With this lever a person lifts water by hand, up to 340 N on a vertical pump rod, using no more than 100 N at the grip. Positions are from the pivot, a 9.5 mm bolt in a fork with a 21 mm gap. The rod's line is 68 mm to one side, and its eye, 3.8 mm thick and 18.7 mm wide, must travel about 104 mm on a 3/8-16 bolt 44.5 mm long with 19 mm of plain shank. At the bottom of the hand's stroke the lever rests on a stop 45 mm out on the grip's side and 72 mm down; at the top, its rod end rests on two pads 65 mm below the pivot. It works outdoors, in bare or gloved hands, and 4,000 are made each year.

To give 104 mm of travel I set the rod bolt 76 mm from the pivot and let it swing about 43 degrees above and below level. The grip's middle is about 390 mm out, so 340 N needs 66 N from the hand before friction.

Grey iron suits the curved shape. The casting lies flat in the sand, with its widest line on the parting plane and its edges rounded for the hand. The shank is an S-curve, which carries the arm over the fork and down past the lower stop. Below the pivot it is about 32 mm deep and 21 mm wide. Even without its 10 mm outer rib, 100 N at the grip gives 100 × 390 / (21 × 22² / 6) = 23 MPa.

The lug is 19 mm wide, 1 mm clear of the fork on each side. The nose is 28 mm wide with a 7 mm slot for the eye. Its near cheek is drilled plain and its far one tapped, so the eye turns on the plain shank.

The part in FreeCAD (millimetres):

```python
"""Handle."""

from math import cos, radians, sin, tan

import FreeCAD as App
import Part
from FreeCAD import Vector

IN = 25.4
DRAFT = 2
BOLT, BOLT_PITCH, BOLT_THREAD_L = 3 / 8 * IN, IN / 16, IN
BOLT_L = 1.75 * IN
PIN_HOLE = 9.7
NOSE_PLAIN = BOLT_L - BOLT_THREAD_L + BOLT_PITCH
ARM = 76
ARM_RISE = 43
EYE_X, EYE_Z = -ARM * cos(radians(ARM_RISE)), ARM * sin(radians(ARM_RISE))
NOSE_R, NOSE_HALF, NOSE_L, NOSE_RISE = 13, 14, 20, 21
NOSE_GAP, NOSE_GAP_L = 7, 16
LUG_R, LUG_HALF = 14, 9.5
LUG_SIDE = [(-LUG_R, -LUG_R, 13.5), (LUG_R, -LUG_R, 13.5), (LUG_R, 18, 9), (39, 3, 25), (50, -24), (56, -18), (42, 25), (10, 58),
            (-24, 62), (-24, 54), (5, 49, 18), (4, 20, 14), (-LUG_R, 7, 12)]  # x, z, radius
SHANK = [  # inner edge, outer edge, half width, height of the rib
    ((-47, 47), (-55, 63), 9, 4), ((-26, 51), (-31, 76), 10.5, 5), ((-7, 50), (-3, 76.5), 10.5, 8),
    ((9, 41), (25, 66), 10.5, 9), ((23, 28), (49, 47), 10.5, 9), ((35, 8), (67, 23), 10.5, 10),
    ((44, -17), (77, -8), 10.5, 10), ((47, -43), (80, -42), 10.5, 10), ((44.5, -75), (78, -78), 10.5, 10),
    ((43, -108), (75, -109), 10, 10), ((43, -141), (74.5, -139), 10, 10), ((47, -172), (77, -165), 10, 9),
    ((58, -200), (85, -188), 9.5, 9), ((75, -228), (99, -215), 9.5, 8), ((94, -258), (116, -245), 9, 7),
    ((105, -276), (126, -266), 9, 6)]
SWELL = [SHANK[-1], ((109.5, -284), (131, -276), 11, 4), ((113, -292), (135, -286), 16, 0), ((116.5, -300), (137, -295), 17, 0),
         ((120.5, -309), (139, -304), 14.5, 0), ((124, -317), (141, -313), 13, 0)]
GRIP = [SWELL[-1], ((130.5, -338), (146, -335), 12.5, 0), ((134.5, -359), (150, -357), 13, 0), ((137, -380), (152, -379), 13.5, 0),
        ((138, -401), (152, -401), 13.5, 0)]
TIP = [GRIP[-1], ((138.5, -406), (151.5, -406), 12.5, 0), ((140, -410), (150, -410), 9.5, 0), ((143, -412.5), (147, -412.5), 4.5, 0)]


def outline(y, inset, corners):
    """A wire parallel to the XZ plane through corners (x, z) or (x, z, radius), drawn in by inset."""
    points = [Vector(c[0], y, c[1]) for c in corners]
    runs = []
    for i, corner in enumerate(corners):
        before = (points[i] - points[i - 1]).normalize()
        after = (points[(i + 1) % len(points)] - points[i]).normalize()
        half_turn = before.getAngle(after) / 2
        bisector = (after - before).normalize()
        side = 1 if before.cross(after).y < 0 else -1  # -1 at a hollow corner
        tip = points[i] + bisector * (side * inset / cos(half_turn))
        if len(corner) > 2:
            radius = corner[2] - side * inset
            reach = radius * tan(half_turn)
            runs.append([tip - before * reach, tip + bisector * (radius / cos(half_turn) - radius), tip + after * reach])
        else:
            runs.append([tip])
    edges = []
    for i, run in enumerate(runs):
        if len(run) > 1:
            edges.append(Part.Arc(*run).toShape())
        edges.append(Part.LineSegment(run[-1], runs[(i + 1) % len(runs)][0]).toShape())
    return Part.Wire(edges)


def prism(half, *corners):
    """Corners on the XZ plane, extruded with draft to both sides of it."""
    inset = half * tan(radians(DRAFT))
    return Part.makeLoft([outline(-half, inset, corners), outline(0, 0, corners), outline(half, inset, corners)], True, True)


def side_edges(plate):
    """The edges around the two flat sides of a prism."""
    return [e for e in plate.Edges if abs(e.CenterOfMass.y) > 0.9 * plate.BoundBox.YMax]


def round_sides(plate, radius):
    return plate.makeFillet(radius, side_edges(plate))


def bezier(poles):
    curve = Part.BezierCurve()
    curve.setPoles(poles)
    return curve.toShape()


def shank_section(inner, outer, w, rib):
    """Flat sides under a rounded rib; without a rib, an oval."""
    start, end = Vector(inner[0], 0, inner[1]), Vector(outer[0], 0, outer[1])
    s = 1 - rib / (end - start).Length
    if rib:
        poles = [(0, 0), (0.01, 1), (0.04, 1), (s / 2, 1), (s - 0.04, 1), (s, 1), (s + 0.03, 0.7), (s + 0.06, 0.4), (0.99, 0.5), (1, 0)]
    else:
        poles = [(0, 0), (0.01, 0.55), (0.22, 1), (0.5, 1), (0.63, 1), (0.76, 0.9), (0.85, 0.71), (0.94, 0.52), (0.99, 0.27), (1, 0)]
    halves = [[start + (end - start) * t + Vector(0, side * w * y, 0) for t, y in poles[::side]] for side in (1, -1)]
    return Part.Wire([bezier(half[k:k + 4]) for half in halves for k in (0, 3, 6)])


NOSE_AT = App.Placement(Vector(EYE_X, 0, EYE_Z), App.Rotation(Vector(0, 1, 0), -NOSE_RISE))


def nose():
    """The wide end that takes the rod, running out into the shank."""
    end = prism(NOSE_HALF, (-NOSE_R, -NOSE_R, NOSE_R - 0.5), (NOSE_L + 1, -NOSE_R), (NOSE_L + 1, NOSE_R),
                (-NOSE_R, NOSE_R, NOSE_R - 0.5))
    end = end.makeFillet(3.5, [e for e in side_edges(end) if e.CenterOfMass.x < NOSE_L])
    end = end.cut(Part.makeBox(NOSE_L, 4 * NOSE_HALF, 4 * NOSE_R, Vector(NOSE_L, -2 * NOSE_HALF, -2 * NOSE_R)))
    root = max(end.Faces, key=lambda f: f.CenterOfMass.x).OuterWire
    tail = root.scaled(0.6).translated(Vector(24, 0, -5))
    end = end.fuse(Part.makeLoft([root, tail], True, True))
    end.Placement = NOSE_AT
    return end


def handle_outside():
    parts = [Part.makeLoft([shank_section(*row) for row in rows], True, False, False, 8) for rows in (SHANK, SWELL, GRIP, TIP)]
    parts += [round_sides(prism(LUG_HALF, *LUG_SIDE), 2), nose()]
    handle = parts[0]
    for part in parts[1:]:
        handle = handle.fuse(part)
    return handle.removeSplitter()


def nose_gap():
    """The cored slot for the rod's eye."""
    r = 2 * NOSE_R
    gap = round_sides(prism(NOSE_GAP / 2, (-r, -r, 5), (NOSE_GAP_L, -r, 5), (NOSE_GAP_L, r, 5), (-r, r, 5)), 2)
    gap.Placement = NOSE_AT
    return gap


eye = Vector(EYE_X, -NOSE_HALF, EYE_Z)
along_y = Vector(0, 1, 0)
result = (
    handle_outside()
    .cut(nose_gap())
    .cut(Part.makeCylinder(PIN_HOLE / 2, 4 * LUG_HALF, Vector(0, -2 * LUG_HALF, 0), along_y))
    .cut(Part.makeCylinder(PIN_HOLE / 2, NOSE_PLAIN, eye, along_y))
    .cut(Part.makeCylinder(BOLT / 2, BOLT_L, eye, along_y))
)
Part.show(result)
```
